A rubber curtain, 6 mm thick and 754 mm wide, hangs across the front of a mulcher's head to stop stones, and this part holds its top edge evenly against the hood's lip. The lip is 3 mm steel, 48 mm deep, between end plates 756 mm apart. Eight M8 bolts pass through lip and rubber in a row 26 mm below the lip's top edge, 100 mm apart and centred on the head. The curtain's slits begin 48 mm below that edge. Stones and branches tug at the flaps. The part sits outside in the wet; 200 are needed a year.

Bolt heads alone would press the rubber only at eight points, and a tugged flap could tear out round them. A flat steel strip spreads the clamping over the full width.

It is 32 mm wide and centred on the bolts, so it covers the rubber from 10 to 42 mm below the lip's top. That leaves 6 mm of whole rubber between the strip and the slits. At 4 mm thick it is (4/3)³ = 2.4 times as stiff as the same width of lip, which helps to keep the pressure up between bolts 100 mm apart.

The length of 752 mm leaves 2 mm at each end plate. The strip is laser-cut from S235 with eight 9 mm holes and 2 mm corner radii, then powder-coated.

CAD program (FreeCAD, mm):

```python
"""Curtain strip."""

import FreeCAD as App
import Part
from FreeCAD import Vector

CLEAR = {3: 3.2, 4: 4.5, 6: 6.6, 8: 9, 10: 11, 12: 13.5}
PLATE_Y = 378
STRIP_T = 4
CURTAIN_BOLT_Y = range(-350, 351, 100)


def holes(d, places):
    return [Part.makeCylinder(d / 2, STRIP_T + 2, Vector(x, y, -1)) for x, y in places]


length = 2 * PLATE_Y - 4
places = CURTAIN_BOLT_Y
t = STRIP_T

bar = Part.makeBox(32, length, t, Vector(-16, -length / 2, 0))
bar = bar.makeFillet(2, [e for e in bar.Edges if e.BoundBox.ZLength > t / 2])
bar = bar.cut(holes(CLEAR[8], [(0, y) for y in places]))

result = bar
Part.show(result)
```
